An electrode lead 3.5 mm thick runs along the forearm and should be held at the wrist, so that arm movements don't tug at its plug. The wrist band is 2 mm silicone with spare 3 mm holes, 8 mm apart round the wrist, and has skin directly beneath. Therapists press the lead in and pull it out by hand at every session; one holder goes with each of 50 devices a year, and it should move to another hole when the band is adjusted.

The holder buttons into a spare hole, so it needs no screw and can move with the band's setting. A thin flange, 7 mm long and 0.8 mm thick, lies under the band with a chamfered edge toward the skin. A 3 mm neck, 2.4 mm long, passes through the 2 mm sheet with a little play.

Above the band is an open clip, 4 mm long, with its axis along the forearm. Its bore is 3.4 mm, so it grips the 3.5 mm lead lightly and resists sliding. The mouth is 3.2 mm wide with rounded lips: the lead's soft jacket yields by 0.3 mm on the way in. The arms are 1 mm thick.

PETG is tough enough for arms that flex at every session. The clip is printed on its end, so the arms bend along the layers and not across them. For that the flange is trimmed to the clip's 4 mm, which gives both one flat end to stand on.

CAD program (build123d, mm):

```python
"""Lead keeper."""

from build123d import *

ON = (Align.CENTER, Align.CENTER, Align.MIN)
UNDER = (Align.CENTER, Align.CENTER, Align.MAX)
FIT = 0.2  # play between printed pieces
SHEET = 2
STUD_D = 3
STUD_FLANGE = 7
STUD_FLANGE_T = 0.8
KEEPER_BORE = 3.4
KEEPER_MOUTH = 3.2
KEEPER_WALL = 1
KEEPER_L = 4

grip, outer = SHEET + 2 * FIT, KEEPER_BORE + 2 * KEEPER_WALL
with BuildPart() as keeper:
    Cylinder(STUD_FLANGE / 2, STUD_FLANGE_T, align=UNDER)
    Box(STUD_FLANGE, KEEPER_L, STUD_FLANGE_T, align=UNDER, mode=Mode.INTERSECT)  # flush with the clip's ends, on one of which it is printed
    chamfer(keeper.edges().group_by(Axis.Z)[0], 0.3)
    Cylinder(STUD_D / 2, grip, align=ON)
    with BuildSketch(Plane.XZ):
        with Locations((0, grip + outer / 2)):
            Circle(outer / 2)
            Rectangle(STUD_D, outer / 2, align=(Align.CENTER, Align.MAX))
            Circle(KEEPER_BORE / 2, mode=Mode.SUBTRACT)
            Rectangle(KEEPER_MOUTH, outer, align=(Align.CENTER, Align.MIN), mode=Mode.SUBTRACT)
        fillet(vertices().group_by(Axis.Y)[-1], 2 * FIT)
    extrude(amount=KEEPER_L / 2, both=True)

result = keeper.part
```
